- Absorbs voltage surges in a generator's regulator. One sits across the 240 V AC input and one across the field winding.
- Must stay idle at 240 V AC and hold a 100 A surge below 800 V, the limit of the thyristor it protects.
- Board: 1.6 mm thick, with two 1.3 mm holes 10 mm apart. Datum is its top, midway between them.
- The two units stand side by side at 22 mm centres. A plastic terminal block is 3 mm behind the line of holes, and other parts start 5 mm in front of it.
- Resin is poured to 5.5 mm.
- 5 g vibration, 60 °C.
- 40,000 a year.

The voltage rating is squeezed from both sides. A 300 V AC type leaves 25% over the 240 V line and clamps at about 775 V, just under the 800 V limit. The next rating up would clamp above it.

I buy the 20 mm disc size, the largest that fits at 22 mm centres. Coated, it is 20.5 mm across, so two neighbours keep 1.5 mm between them. It is 5 mm thick and clears the terminal block by 0.5 mm.

The disc stands on edge, which takes little board area. Its centre is 12 mm up, so its lower edge is 1.75 mm above the board and resin can run under it. The resin then holds the lowest 3.75 mm of the disc, which steadies it better than two 1 mm leads alone. The leads end 1.6 mm below the board.

CAD program (build123d, mm):

```python
"""Varistor."""

from build123d import *

DOWN = (Align.CENTER, Align.CENTER, Align.MAX)
LEAD_L = 3.2
VARISTOR = dict(d=20.5, thick=5, z=12, pitch=10, lead=1)


def make_varistor(d, thick, z, pitch, lead):
    with BuildPart() as varistor:
        with Locations((0, 0, z)):
            Cylinder(d / 2, thick, rotation=(90, 0, 0))
        fillet(varistor.edges().filter_by(GeomType.CIRCLE), 0.45 * thick)
        with Locations((-pitch / 2, 0, z), (pitch / 2, 0, z)):
            Cylinder(lead / 2, z + LEAD_L, align=DOWN)
    return varistor.part


result = make_varistor(**VARISTOR)
```
